Background: a lamp on top of a monitor shines down through a long slot in its aluminium housing. The lens closes the slot and steers the light.

Requirements, from the middle of the housing's section (y to the rear, away from the user; z up):

- It slides in from one end, in grooves spanning y −7.1 to 5.3 and z −7.6 to −5.9.
- The slot below is 8 mm wide, y −5.5 to 2.5, down to z −9. Above the grooves the way is open from y −5.5 to 3.9.
- One row of LEDs shines down from about z −1, ahead of y 2.5.
- A silvered film 4 mm high has to stand in the plane y 2.5 behind the LEDs, and needs a carrier.
- The rear of the beam must turn away from the screen, the front away from the user's eyes, and the front edge must not reflect onto the screen.
- The end stops are 440 mm apart, with soft foam at both ends. Warming by 30 K must not jam it.
- 60,000 a year.

The same section serves the whole length, so I extrude it in acrylic and saw it; a mould for a clear part this long would cost far more.

A flange 12 × 1.3 mm runs in the grooves with 0.4 mm of play each way. Below it, a 7.6 mm wide body fills the slot and ends 0.2 mm inside the housing's underside, where it is less easily scratched. Its front flank is bevelled by 0.6 mm to keep reflections off the screen.

On top is a low prism. Its rear face slopes 18° over 2.8 mm and bends the light forwards by about 0.49 × 18 = 9°. The longer front face slopes about 11° the other way and pulls the front of the beam down. A fin 1 mm thick and 4 mm high carries the film.

Acrylic outgrows aluminium by about 47 × 10⁻⁶ × 439 × 30 = 0.6 mm. At 438.8 mm long, the lens has 1.2 mm between the stops.

The part in CadQuery (millimetres):

```python
"""Lens."""

from math import radians, tan
import cadquery as cq

PLAY, SLIDE = 0.2, 0.4  # between mouldings, and in the extrusion's grooves
BAR_L = 450
BAR_H = 18
WALL = 1
CAP_T, CAP_TONGUE = 1.5, 3.5
HOUSING_L = BAR_L - 2 * CAP_T
WINDOW_Y, WINDOW_W = -1.5, 8
LENS_L = HOUSING_L - 2 * CAP_TONGUE - 1.2
LENS_Y, LENS_Z, LENS_T = (-6.9, 5.1), -7.6, 1.3  # the flange in its grooves
PRISM_W, PRISM_ANGLE, LENS_BEVEL = 2.8, 18, 0.6
MIRROR_H = 4
MIRROR_Y = WINDOW_Y + WINDOW_W / 2

half, top, face = (WINDOW_W - SLIDE) / 2, LENS_Z + LENS_T, PLAY - BAR_H / 2
front, rear = WINDOW_Y - half, WINDOW_Y + half

lens_section = [
    # Fin behind the LEDs that carries the mirror
    (MIRROR_Y, top),
    (MIRROR_Y, top + MIRROR_H),
    (MIRROR_Y + WALL, top + MIRROR_H),
    (MIRROR_Y + WALL, top),
    (LENS_Y[1], top),
    (LENS_Y[1], LENS_Z),
    # The front flank is bevelled, so that it reflects no light onto the screen
    (rear, LENS_Z),
    (rear, face),
    (front + LENS_BEVEL, face),
    (front, LENS_Z),
    (LENS_Y[0], LENS_Z),
    (LENS_Y[0], top),
    # Prism that turns the rear of the beam away from the screen and the front away from the eyes
    (front, top),
    (rear - PRISM_W, top + PRISM_W * tan(radians(PRISM_ANGLE))),
    (rear, top),
]

lens = cq.Workplane("YZ").polyline(lens_section).close().extrude(LENS_L / 2, both=True)

result = lens
```
